Each leg of a motion platform is driven by belts at its foot. The case encloses the large pulley and passes the leg's thrust to the joint below.

Datum: screw axis at the joint's face, z up the leg, x toward the motor.
- Joint yoke at z = 0: square tenon 24 wide, 4 high, its corners rounded to 6 mm; four M10 screws reach 16 mm in, on a 40 mm square, all turned 45 degrees.
- Drive plate at z = 95, 144 wide: M8 threads at (-60, ±61) and (75, ±61); 6 mm dowels, 10 proud, at (45, ±65), whose spacing varies slightly.
- Belts: outer radius 63 about the screw, 32.5 about the motor at x = 153, from z = 45 to 87; pulley from z = 42. A 20 mm wide belt must come out below it.
- Motor carrier begins at x = 97; the sheet cover that shuts in the belts on the motor's side begins at x = 88.5.
- Sensor splitter: two M5, 40 apart, on the end away from the motor.
- Thrust 9.7 kN, 37 kN on the end stop.
- 72 a year.

Thrust has to pass around a pulley, so the case is a deep cup: a thick floor for the joint, and walls up to the drive plate. At 72 a year I mill it from 6061 plate rather than pay for a casting pattern, and anodise it.

The block is 160 x 144 x 95 mm. Its floor is 20 mm thick, which holds the full 16 mm of the M10 screws and leaves 22 mm under the pulley for a belt to slip out. The pocket follows the belts at radii of 66 and 36 mm, about 3 mm clear of them. It runs out through the motor end at x = 88, so the belts pass, the cover clears the case by 0.5 mm and the carrier stays 9 mm away. Away from the holes, the walls are 6 mm at their thinnest.

Four M8 screws come from below in 18 mm deep counterbores. One dowel sits in a round seat and locates the case. The other has a slot 1 mm longer than wide, pointing at the first, so it only sets the angle. Two M5 threads in the floor's end take the splitter.

The model, in build123d:

```python
"""Belt case."""

import math
from build123d import *

MOTOR_TURN = 45  # each motor is turned outward about its leg
PITCH = {3: 0.5, 4: 0.7, 5: 0.8, 6: 1, 8: 1.25, 10: 1.5, 12: 1.75, 16: 2}
CORE = {3: 2.5, 4: 3.3, 5: 4.2, 6: 5, 8: 6.8, 10: 8.5, 12: 10.2, 16: 14}
CLEAR = {3: 3.4, 4: 4.5, 5: 5.5, 6: 6.6, 8: 9, 10: 11, 12: 13.5, 16: 18}
COUNTERBORE = {6: 11, 8: 15, 10: 18, 16: 26}
LEAD_IN = 0.5
YOKE_BOLTS = 40
YOKE_TAP = 19
TENON = 24
SOCKET_R = 5
SOCKET_H = 5
CENTRES = 153  # HTD 600-8M belt on 24 and 48 teeth
CASE_W = 144
CASE_H = 95
CASE_FLOOR = 20
CASE_R = 16
CASE_END = 88
CASE_END_R = 2
POCKET_R1, POCKET_R2 = 66, 36
CASE_BOLTS, CASE_CBORE = [(x, y) for x in (-60, 75) for y in (-61, 61)], 18
CASE_DOWELS = [(45, -65), (45, 65)]
CASE_DOWEL_D = 6
CASE_DOWEL_SEAT = 10.5
DOWEL_FLOAT = 1  # the first dowel locates the case; the second only clocks it, in a slot that is so much longer than wide and points at the first
SPLITTER_SCREWS = (-20, 20)
CASE_SIDE_TAP = 11
HANG = (Align.CENTER, Align.CENTER, Align.MAX)


def square_of(side, at=(0, 0)):
    return [(at[0] + x * side / 2, at[1] + y * side / 2) for x, y in ((1, 1), (-1, 1), (-1, -1), (1, -1))]


def half_section(*corners):
    """The section of a round piece from corners (diameter, z), or (diameter, z, chamfer)."""
    spots, points = [Vector(c[0] / 2, c[1]) for c in corners], []
    for k, (corner, spot) in enumerate(zip(corners, spots)):
        sides = (spots[k - 1], spots[(k + 1) % len(spots)])
        points += [spot + (side - spot).normalized() * corner[2] for side in sides] if len(corner) > 2 else [spot]
    with BuildSketch(Plane.XZ) as section:
        with BuildLine():
            Polyline(*points, close=True)
        make_face()
    return section.sketch


def tapped(d, depth):
    """A blind tapped hole, down from z = 0, with its core drilled two pitches on."""
    with BuildPart() as hole:
        Cylinder(d / 2, depth, align=HANG)
        Cylinder(CORE[d] / 2, depth + 2 * PITCH[d], align=HANG)
    return hole.part


def seat(d, depth, lead=LEAD_IN):
    """A reamed or bored seat, down from z = 0, with its lead-in."""
    with BuildPart() as hole:
        revolve(half_section((0, 0), (d + 2 * lead, 0), (d, -lead), (d, -depth), (0, -depth)), Axis.Z)
    return hole.part


def yoke_seat(depth=None):
    """What a yoke stands in, down from z = 0: the tenon's socket and four M10."""
    with BuildPart() as holes:
        with BuildSketch():
            RectangleRounded(TENON, TENON, SOCKET_R)
        extrude(amount=-SOCKET_H)
        with Locations(*square_of(YOKE_BOLTS)):
            if depth:
                Cylinder(5, depth, align=HANG)
            else:
                add(tapped(10, YOKE_TAP))
    return holes.part


def case_plan(end):
    with BuildSketch() as plan:
        with Locations((end, 0)):
            Rectangle(CASE_W / 2 + end, CASE_W, align=(Align.MAX, Align.CENTER))
        fillet(plan.vertices().group_by(Axis.X)[0], CASE_R)
        fillet(plan.vertices().group_by(Axis.X)[-1], CASE_END_R)
    return plan.sketch


def belt_plan(plane, r1, r2):
    """Circles about the screw and the motor, joined by their tangents."""
    x = (r1 - r2) / CENTRES
    y = math.sqrt(1 - x * x)
    with BuildSketch(plane) as plan:
        with BuildLine():
            big = ThreePointArc((r1 * x, r1 * y), (-r1, 0), (r1 * x, -r1 * y))
            small = ThreePointArc((CENTRES + r2 * x, -r2 * y), (CENTRES + r2, 0), (CENTRES + r2 * x, r2 * y))
            Line(big @ 1, small @ 0)
            Line(small @ 1, big @ 0)
        make_face()
    return plan.sketch


CASE_END_HOLES = [Plane((-CASE_W / 2, y, CASE_FLOOR / 2), (0, 1, 0), (-1, 0, 0)).location for y in SPLITTER_SCREWS]


def dowel_slot(plane, at, width):
    with BuildSketch(plane) as slot:
        with Locations(at):
            SlotCenterToCenter(DOWEL_FLOAT, width, rotation=90)
    return slot.sketch


with BuildPart() as case:
    extrude(case_plan(CASE_END), CASE_H)
    extrude(belt_plan(Plane.XY.offset(CASE_FLOOR), POCKET_R1, POCKET_R2), CASE_H, dir=(0, 0, 1), mode=Mode.SUBTRACT)
    with Locations(*[Pos(*p) * Rot(180, 0, 0) for p in CASE_BOLTS]):
        CounterBoreHole(CLEAR[8] / 2, COUNTERBORE[8] / 2, CASE_CBORE, CASE_H)
    with Locations(Rot(180, 0, MOTOR_TURN)):
        add(yoke_seat(CASE_FLOOR), mode=Mode.SUBTRACT)
    with Locations((*CASE_DOWELS[0], CASE_H)):
        add(seat(CASE_DOWEL_D, CASE_DOWEL_SEAT), mode=Mode.SUBTRACT)
    extrude(dowel_slot(Plane.XY.offset(CASE_H), CASE_DOWELS[1], CASE_DOWEL_D), -CASE_DOWEL_SEAT, mode=Mode.SUBTRACT)
    chamfer(case.edges(Select.LAST).group_by(Axis.Z)[-1], LEAD_IN)
    with Locations(*CASE_END_HOLES):
        add(tapped(5, CASE_SIDE_TAP), mode=Mode.SUBTRACT)

result = case.part
```
